Each of the two skirts on a pump's bronze impeller, 88 mm across, turns at 1,750 rpm inside a renewable ring that limits the water leaking back past it. The ring sits in a 96 H7 bore in cast iron, against a floor. One seat is 12 mm deep and the other 10 mm, and at the shallower one the impeller's shroud passes 14 mm from the floor. Once fitted, the ring must leave 0.40 to 0.50 mm of play on the skirt's diameter, stay put without any other part to hold it, and let the skirt enter blind during assembly. The pump's head of 7.3 m drives the leak, in heating water of up to 105 °C. We need 6,000 rings a year.

Leakage depends on a narrow gap that stays narrow, so the ring is phosphor bronze, which doesn't rust in the water. It is turned from tube, with seat and bore cut in one chucking so that they run true to each other.

The outside is 96.08 mm, nominally 0.08 mm tight in its seat, and this press fit alone keeps the ring from turning. Pressing closes the bore by about as much. It is therefore turned to 88.53 mm and ends at 88.45 mm, 0.45 mm over the skirt. Some of that play is needed for heat: over 85 K the bronze skirt outgrows the iron seat by about 88 × 0.000007 × 85 = 0.05 mm.

At 12 mm long, the ring fills the deep seat and stands 2 mm out of the shallow one, still 2 mm short of the shroud. The end that goes in first has a lead-in 0.5 mm deep and 1.5 mm long. The other has a 0.8 mm chamfer in the bore, which guides the skirt.

The part in OpenSCAD (millimetres):

```openscad
// Wear ring.

$fn = 192;

skirt_d = 88;
skirt_play = 0.45;
wear_ring_d = 96;
wear_ring_long = 12;
wear_ring_tight = 0.08;
wear_ring_bore = skirt_d + skirt_play + wear_ring_tight;  // as turned; the press closes it to the skirt's play
chamfer = 0.8;
lead_in = [0.5, 1.5];  // a lead-in's depth and length

bore = wear_ring_bore / 2;
outside = (wear_ring_d + wear_ring_tight) / 2;

module wear_ring() {
    // radius and station
    rotate_extrude()
        polygon([
            [bore + chamfer, 0],
            [outside, 0],
            [outside, wear_ring_long - lead_in[1]],
            [outside - lead_in[0], wear_ring_long],
            [bore, wear_ring_long],
            [bore, chamfer]
        ]);
}

wear_ring();
```
